Here is the rear support of a mower's sliding shoe. It ties the shoe to the cutter bar and lets the user choose between three cutting heights.

The bar's rear edge is flat, 20 mm high, and has one M10 thread in its middle. That thread is the datum. The inside of the shoe's sole lies 40 mm below it at the lowest cut, and must be able to go to 75 and 110 mm below. A 10 mm stiffener stands on the sole and ends in line with the bar's edge, straight below the thread.

On bumps the shoe pushes up with 2.6 kN, and all of it can come through here. Drag pulls the foot to the rear, away from the bar, with 0.65 kN. Wet grass and soil; 20 a year.

An upright plate with a row of holes is enough: bolt it by another hole and the shoe sits lower. It is S355, 10 mm thick, laser-cut and drilled, and its foot is welded to the sole and the stiffener.

The holes are 11 mm, at 40, 75 and 110 mm above the foot. The plate is 36 mm wide and 126 high, with its top edge 16 mm above the centre of the top hole.

Drag is worst at the highest cut, when the bolt sits in the top hole. It bends the plate most where the bolt clamps it to the bar, with 0.65 kN x 110 mm = 72 N m. The hole leaves 25 mm of width there, so the section is 25 x 10² / 6 = 417 mm³, which gives 172 MPa, about half the 355 MPa at which S355 yields. At the middle hole the lever is 75 mm, and the stress is 117 MPa.

The bump's 2.6 kN is held by friction: an M10 with about 38 kN of preload holds 5.7 kN.

CAD program (FreeCAD, mm):

```python
"""Shoe hanger. x runs along the bar and y points up; at the lowest cut the bar's thread lies at x = -135, y = -129, and the face at z = 10 lies on the bar."""

import FreeCAD as App
import Part
from FreeCAD import Vector

CLEAR = {3: 3.4, 4: 4.5, 6: 6.6, 8: 9, 10: 11, 12: 13.5, 16: 17.5}
SHOE_T = 5
SHOE_LINE = [(-838, 182), (-822, 52, 30), (-755, -62, 100), (-590, -174, 200), (-285, -174, 30), (-250, -163)]  # (y, w, radius)
SHOE_RIB_T = 10
SHOE_HANGER_U = -135
HEIGHT_STEP = 35  # cutting heights of 50, 85 and 120
BAR_TOP = -119
BAR_T = 20

BAR_MID = BAR_TOP - BAR_T / 2
SHOE_FLOOR = SHOE_LINE[3][1] + SHOE_T

u, top = SHOE_HANGER_U, BAR_MID + 2 * HEIGHT_STEP + 16

# at the stiffener's end, bolted to the bar's rear edge
hanger = Part.makeBox(36, top - SHOE_FLOOR, SHOE_RIB_T, Vector(u - 18, SHOE_FLOOR, 0))
corners = [
    e for e in hanger.Edges
    if abs(e.CenterOfMass.y - top) < 1e-6 and abs(e.CenterOfMass.z - SHOE_RIB_T / 2) < 1e-6
]
hanger = hanger.makeFillet(16, corners)

for k in range(3):
    hanger = hanger.cut(Part.makeCylinder(CLEAR[10] / 2, SHOE_RIB_T + 2, Vector(u, BAR_MID + k * HEIGHT_STEP, -1)))

result = hanger
Part.show(result)
```
